A glass 36 mm across and 1.5 mm thick closes the compass of a theodolite, and this ring holds it down without rattle and lets it be changed. Taking the glass's seat as datum, the brass box below is threaded M37 x 0.5 outside from the seat to 2.2 mm down, with a relief under it and a shoulder 38.5 mm across at 3.2 mm down; the dial needs a clear view 34 mm wide, and moving parts pass 2.9 mm above the seat. It is used outdoors, near a magnetic needle, and 100 are needed a year.

The needle rules out ordinary steel, so this is brass, bored, threaded and parted from tube.

There is only 2.9 mm above the seat. The glass takes 1.5 mm of it and a lip of 0.8 mm covers its edge, so the top stands at 2.3 mm and 0.6 mm stays free. The lip is bored 34 mm, which keeps the whole dial in view and overlaps the glass by 1 mm all round.

The ring must press on the glass and not on the box. Its lower end therefore stops 0.5 mm short of the shoulder when the lip touches. The M37 x 0.5 thread is fine enough for the thin wall, which is 1 mm outside the thread at an outside diameter of 39 mm. Above it a 36.5 mm bore gives the glass 0.25 mm all round. The top edge is rounded 0.6 mm for the hand.

CAD program (CadQuery, mm):

```python
"""Bezel. z is up from the underside of the compass box; the glass's seat is at z = 9.2 (GLASS_Z)."""

import cadquery as cq

NIP = 0.5  # left open at the shoulder of a cap that clamps glass
FINE = 0.5  # pitch of the fine threads
BOX_D = 38.5
BOX_BORE = 34
BOX_H = 11.5
BEZEL_THREAD = 37
BOX_SHOULDER = 6
GLASS_T = 1.5
GLASS_Z = 9.2


def section(*corners):
    """The half section of a turned piece, through corners (diameter, z)."""
    return cq.Workplane("XZ").polyline([(d / 2, z) for d, z in corners]).close()


low, lip = BOX_SHOULDER + NIP, GLASS_Z + GLASS_T
bezel = (
    section((BEZEL_THREAD, low), (BOX_D + 0.5, low), (BOX_D + 0.5, BOX_H), (BOX_BORE, BOX_H), (BOX_BORE, lip),
            (BEZEL_THREAD - FINE, lip), (BEZEL_THREAD - FINE, GLASS_Z + NIP), (BEZEL_THREAD, GLASS_Z + NIP))
    .revolve(360, (0, 0, 0), (0, 1, 0))
    .faces(">Z")
    .edges(cq.selectors.RadiusNthSelector(-1))
    .fillet(0.6)
)

result = bezel
```
